A push rod drives a robot's knee. At each end its eye lies in a fork, and this pin is the pivot. 200 a year.

- Fork, measured from the inner face of its thick plate: that plate is 10 mm thick with a 14 mm bore; then a gap of 10.4 mm; then a thin plate, 5 mm, with a 16 mm bore, chamfered 0.5 mm at its outer mouth.
- In the gap the rod's eye turns on a plain bush, bore 16 mm, 10 long.
- Both fork plates are aluminium, and the pin must not turn or creep in them.
- Nothing may stand out of either outer face, since other parts pass there.
- Load: up to 12 kN across the pin, reversing, with the eye swinging 140°.
- It can only be inserted from the thin plate's side, and must come out the same way for service.

The pin is stepped, so that it drops most of the way in and is pressed only over the last stretch. Its 14.04 mm nose grips the thick plate, and a 16.04 mm band at the other end grips the thin one. Between them the journal is 15.98 mm, which slips through the outer bore and runs in the bush. The step from 16 to 14 stops it at the right depth, flush outside and 0.2 mm short at the nose.

The bush sees 12,000 / (16 × 10) = 75 MPa. Taken as a beam between the middles of the two plates, the pin bends at about 135 MPa, which is easy for 42CrMo4. It is hardened to 45 HRC for the sake of wear.

It is turned and parted off, then ground where it is pressed in and where the bush runs. A grinding wheel can't cut a sharp corner where the nose meets the step: a radius of 0.3 mm left there would ride on the edge of the 14 mm bore and hold the pin up to 0.3 mm proud of the thin plate. So the nose has a relief groove right beside the step, 1 mm wide and turned to 13.6 mm, with a radius of 0.1 to 0.2 mm in its corners. The groove's edge toward the nose is chamfered 0.1 mm, so that it doesn't scrape the bore when the pin is pulled. In the groove the pin bends at about 105 MPa; even trebled at the corners, that is 315 MPa, which this steel bears in reversal at 45 HRC. An M6 thread, 14 mm deep in the outer end, takes a puller.

CAD program (build123d, mm):

```python
"""Knee pin. Chilled and pressed into both tines until its shoulder, at z = 0, meets the inner one; the thread is for a puller. stock is left on a side for grinding."""

from build123d import *

TAPPED = {3: 7, 4: 10.5, 5: 13, 6: 14}  # depth of blind threads
SINK = 0.2  # of the nose under the thick plate's outer face
LEAD_IN = 0.5
KNEE_PLATE = 10
KNEE_BUSH = 10
KNEE_FORK = KNEE_BUSH + 0.4
KNEE_TINE = 5
KNEE_PIN = 16
KNEE_PIN_NOSE = 14
KNEE_PIN_TIGHT = 0.04
KNEE_PIN_PLAY = 0.02
KNEE_PIN_RELIEF = (1, 13.6)  # width and diameter of the groove beside the step, where the grinding wheel runs out; corner radius 0.1 to 0.2
ADD = Mode.ADD
CUT = Mode.SUBTRACT
FROM_TOP = (Align.CENTER, Align.CENTER, Align.MAX)


def turned(corners, mode=ADD, at=Plane.XY):
    """Revolves corners (r, z) or (r, z, chamfer) about z."""
    points, path = [Vector(c[0], 0, c[1]) for c in corners], []
    for k, (corner, here) in enumerate(zip(corners, points)):
        path += [here + (points[(k + s) % len(points)] - here).normalized() * corner[2] for s in (-1, 1)] if len(corner) > 2 else [here]
    return revolve(at * Face(Wire.make_polygon(path)), Axis(at.origin, at.z_dir), mode=mode)


def holes(plane, points, d, depth):
    with Locations(*[plane.location * Pos(*p) for p in points]):
        Cylinder(d / 2, depth, align=FROM_TOP, mode=CUT)


stock = 0

nose, tight, end = (KNEE_PIN_NOSE + KNEE_PIN_TIGHT) / 2 + stock, (KNEE_PIN + KNEE_PIN_TIGHT) / 2 + stock, KNEE_FORK + KNEE_TINE
free, tip = (KNEE_PIN - KNEE_PIN_PLAY) / 2, SINK - KNEE_PLATE
wide, relief = KNEE_PIN_RELIEF[0], KNEE_PIN_RELIEF[1] / 2
journal = [(tight, 0, 0.3 + stock)] if stock else [(free, 0, 0.3), (free, KNEE_FORK), (tight, KNEE_FORK)]
with BuildPart() as pin:
    turned([(0, tip), (nose, tip, LEAD_IN + stock), (nose, -wide, 0.1 + stock), (relief, -wide), (relief, 0), *journal, (tight, end, 0.2 + stock), (0, end)])
    holes(Plane.XY.offset(end), [(0, 0)], 6, TAPPED[6])

result = pin.part
```
